Three hoops stand across the engine of a drill rig and hold its bonnet's 2 mm skin in shape; design one pattern for all of them. From the centreline and the top of the two foot strips on which a hoop stands, which reach from ±410 to ±478 mm: the skin's inner faces are at ±478 and 838 mm up, with a 20 mm inner bend radius between; engine and silencer need ±330 mm and 700 mm of height; the middle hoop catches the side flaps' latch bolts, 12 mm thick and 20 mm high, centred 150 mm up, with their outer face 9.2 mm inside the skin; and the rear one takes a 450 N gas spring on each side, screwed to a boss 28 mm square that is welded to the leg, centred at ±432 mm and 405 mm up. That makes 120 a year, in vibration and damp.

The latch, the springs and the skin all want a stiff edge, and the engine wants a wide hole. A flat hoop of 4 mm DC01 gives both: legs 63 mm wide, a top band 68 mm deep, and an opening 830 mm wide that is 770 mm high above the feet.

The outer edge follows the skin, including the 20 mm corner, so the skin is welded to it without filler strips. Inside, the upper corners are rounded to 40 mm, because a hoop that is shaken sideways bends most there.

Each leg has a slot of 16 × 28 mm for the latch bolt. It starts 9 mm from the skin, so that the bolt holds the flap shut with 0.2 mm of play, and leaves 4 mm above and below for a flap that hangs a little off. All three hoops have the slots, though only one needs them, so one cutting file serves. Laser cutting needs no tool at this number.

The model, in CadQuery:

```python
"""Bonnet arch, drawn flat. x runs from the centreline and y from the ground: the top of the foot strips lies at y = 1200."""

import cadquery as cq

MEDIUM = 10
SKIN = 2
RAIL_X = 400
RAIL_TOP = 1180
SILL_Z = RAIL_TOP + MEDIUM
BOLT_SIZE = (20, 12)
HOOD_X = 480
HOOD_TOP = 2040
HOOD_FOOT = SILL_Z + MEDIUM
GRIP_AT = (2930, 1350)
FLAP_BOLT_Z = 9


def span(x0, x1, y0, y1):
    """A 4 mm plate between two x and two y."""
    return cq.Workplane("XY").box(x1 - x0, y1 - y0, 4, centered=False).translate((x0, y0, 0))


HOOD_IN = HOOD_X - SKIN
BOLT_X = HOOD_IN - FLAP_BOLT_Z - 8

opening = span(-RAIL_X - 15, RAIL_X + 15, HOOD_FOOT - 60, HOOD_TOP - 70).edges("|Z").fillet(40)

bolt_slots = (
    cq.Workplane("XY")
    .pushPoints([(BOLT_X, GRIP_AT[1]), (-BOLT_X, GRIP_AT[1])])
    .rect(16, BOLT_SIZE[0] + 8)
    .extrude(4)
)

plate = (
    span(-HOOD_IN, HOOD_IN, HOOD_FOOT, HOOD_TOP - SKIN)
    .edges("|Z").edges(">Y").fillet(20)
    .cut(opening)
    .cut(bolt_slots)  # the flaps' bolts shoot into these
)

result = plate
```
